Three equal panels close the back of a server-room air conditioner, 2,490 mm wide; make one design for all three, 3,000 a year. They keep air in and carry 25 mm of glued insulation.

Datum: the frame's rear face and its top, 1,921 mm above the floor. The panel's outer face stands 26 mm behind the frame, and its foot is 32 mm above the floor. Seams of about 7 mm between panels take foam tape. At the foot the panel sits on two hooks, 525.5 mm apart, each 30 mm wide and 2 mm thick; their tips rise 12 mm, between 16 and 18 mm out from the frame. At the top, two 4.8 mm tapping screws go down into the frame, 12.5 mm in from its rear face and in line with the hooks. The end panels' edges lie at the frame's corners, so keep off its top within 50 mm of the panel's sides. One person must be able to take the panel off.

I fold the panel as a shallow tray from 1 mm DC01, 825.5 x 1,890 mm. Three of them leave seams of 6.75 mm. Unfolded, with its flanges, the sheet weighs 0.87 x 1.96 x 7.85 = 13.4 kg. The insulation adds 1 to 2 kg at 30 to 50 kg/m3, which makes about 15 kg; one person can lift that.

The sides and foot turn in 26 mm, which stiffens the sheet and encloses the insulation. The top flange is longer, 49 mm, so that it lies on the frame and takes the two screws in 5.3 mm holes. Beyond 26 mm deep it is cut back 55 mm at each side, clear of the end panels' edges.

The foot has two slots, 32 x 5.5 mm, for the hooks. They give 1 mm of play at each side and a little more in depth, so the panel can tilt as it goes on. With the screws out, it lifts over the 12 mm tips.

Laser cutting and a brake suit this volume. The bends have a 3 mm inside radius, with relieved corners, and the panel is powder coated.

The part in CadQuery (millimetres):

```python
"""Rear panel. The origin is the middle of its outer face; y points up and z away from the frame,
whose rear face lies at z = -26 and whose top lies at y = 944."""

import cadquery as cq

SKIN = 1
PANEL = 26
EDGE_R = 3
SILL, TOP = 32, 1921  # panels' lower edge, frame's top
REAR_W = 825.5
BACK_H = TOP + SKIN - SILL
HUNG_INSET = 150
HOOK_W = 30
HOOK_SEAT = 12.5
NARROW = 25
WIDE = 50
CLEAR = 5.3


def pair(pitch, y=0):
    return [(-pitch / 2, y), (pitch / 2, y)]


def strip(plane, size, first, last, t, width, r):
    """A web with a flange at each end, first and last deep; bends have an inside radius of r."""
    side = size / 2
    outer = r + t
    return (
        cq.Workplane(plane)
        .moveTo(-side, -first)
        .vLineTo(-outer)
        .tangentArcPoint((outer, outer))
        .hLineTo(side - outer)
        .tangentArcPoint((outer, -outer))
        .vLineTo(-last)
        .hLine(-t)
        .vLineTo(-outer)
        .tangentArcPoint((-r, r))
        .hLineTo(outer - side)
        .tangentArcPoint((-r, -r))
        .vLineTo(-first)
        .close()
        .extrude(width / 2, both=True)
    )


def tray(w, h, t, depth, high, r):
    """A sheet with its face on z = 0 and four flanges behind it, relieved at the corners."""
    relief = 3 * t + 2 * r
    sides = strip("XZ", w, depth, depth, t, h - relief, r)
    ends = strip("YZ", h, depth, high, t, w - relief, r)
    return sides.union(ends)


def hung(w, h, inset, high):
    """A panel with two slots in its foot for the hooks."""
    slots = (
        cq.Workplane("XY", origin=(0, 0, -HOOK_SEAT))
        .pushPoints(pair(w - 2 * inset, -h / 2))
        .box(HOOK_W + 2, 4 * SKIN, 5.5, centered=(True, True, False))
    )
    return tray(w, h, SKIN, PANEL, high, EDGE_R).cut(slots)


w = REAR_W

corners = (
    cq.Workplane("XY", origin=(0, 0, -PANEL - NARROW))
    .pushPoints(pair(w, BACK_H / 2))
    .box(2 * (WIDE + 5), 4 * SKIN, NARROW, centered=(True, True, False))
)

holes = (
    cq.Workplane("XZ", origin=(0, BACK_H / 2, 0))
    .pushPoints(pair(w - 2 * HUNG_INSET, -PANEL - NARROW / 2))
    .circle(CLEAR / 2)
    .extrude(12, both=True)
)

result = hung(w, BACK_H, HUNG_INSET, PANEL + NARROW - 2).cut(corners).cut(holes)
```
